An RF matching network bolts to a plasma chamber, whose sprung pin takes the power from this contact. Depths are measured from the chamber's mounting seats, along the pin's axis.
- The pin presses with up to 100 N on a flat face at least 19 mm across, at 7 mm depth.
- The contact stands in an insulator with a 37 mm well. The well's floor is at 17 mm depth and 15 mm thick, with a 12.2 mm bore on the axis and two blind 3.2 mm holes, 20 mm apart, to stop rotation.
- A copper strap with a 6.6 mm hole is screwed to its inner end, at 40 mm depth.
- It carries 35.4 A at 13.56 MHz and up to 3,500 V peak at ignition.
- An earthed bore of 44.2 mm surrounds it; keep 8 mm away.
- Clean, dry air at 5 to 40 °C.
- 400 are needed a year.

Two demands pull on the diameter: the pin wants a wide flat, and the voltage wants distance from the earthed bore. A 27 mm head holds a 21 mm flat inside a rim 3 mm wide, and leaves (44.2 - 27)/2 = 8.6 mm to earth. At 3,500 V that averages 0.41 kV/mm. The rim's outer edge has a 1 mm chamfer, because a sharp edge would raise the field there.

I turn it from free-cutting C360 brass. Silver plating carries the RF current at the surface, and gold over it keeps the pressed face from tarnishing.

The head rests on the well's floor, which takes the pin's force. A 12 mm stem reaches 23 mm further: 15 mm through the insulator and 8 mm beyond. A 0.5 mm washer and a 6 mm M12 x 1 nut fit there with 1.5 mm to spare, so the strap bears on the stem and not on the nut. An M6 thread in the stem's end holds the strap.

Two 2.98 mm holes under the head take pressed 3 mm dowels, which resist the torque of nut and screw.

The model, in OpenSCAD:

```openscad
// Output contact. The chamber is towards +z; z = 0 lies 3 mm below its mounting seats,
// so a depth from the seats is 3 mm more than the depth below z = 0.

$fn = 96;

STEM_THREAD = 6;
PITCH = 1;
DOWEL_L = 8;
DOWEL_SEAT = 2.98;
CONTACT_D = 27;
CONTACT_DROP = 2.5;
DISH_D = 21;
DISH_DEEP = 1.5;
WELL_DEEP = 14;
CONTACT_PINS = 20;
STEM_D = 12;
STEM_END = 37;
STEM_TAP = 11;
eps = 0.01;

module pair(spacing, z = 0) {
    for (i = [-1, 1])
        translate([i * spacing / 2, 0, z])
            children();
}

// Holes start at z = 0 and go down.
module hole(d, depth) {
    translate([0, 0, -depth])
        cylinder(d = d, h = depth + eps);
}

// A hole that ends in the drill's point.
module blind(d, depth) {
    rotate_extrude()
        polygon([[0, eps], [0, -depth - 0.3 * d], [d / 2, -depth], [d / 2, eps]]);
}

module tapped(thread, pitch, depth) {
    blind(thread - pitch, depth + 2 * pitch);
    hole(thread, depth);
}

CONTACT_OUTSIDE = [
    [STEM_D / 2 - 0.7, -STEM_END],
    [STEM_D / 2, 0.7 - STEM_END],
    [STEM_D / 2, -WELL_DEEP],
    [CONTACT_D / 2, -WELL_DEEP],
    [CONTACT_D / 2, -CONTACT_DROP - 1],
    [CONTACT_D / 2 - 1, -CONTACT_DROP]
];
DOWEL_HOLE = DOWEL_L / 2 + 1;

difference() {
    rotate_extrude()
        polygon(concat([[0, -STEM_END]], CONTACT_OUTSIDE, [[0, -CONTACT_DROP]]));

    translate([0, 0, -CONTACT_DROP])
        hole(DISH_D, DISH_DEEP);

    translate([0, 0, -STEM_END])
        rotate([180, 0, 0])
            tapped(STEM_THREAD, PITCH, STEM_TAP);

    pair(CONTACT_PINS, -WELL_DEEP)
        rotate([180, 0, 0])
            blind(DOWEL_SEAT, DOWEL_HOLE);
}
```
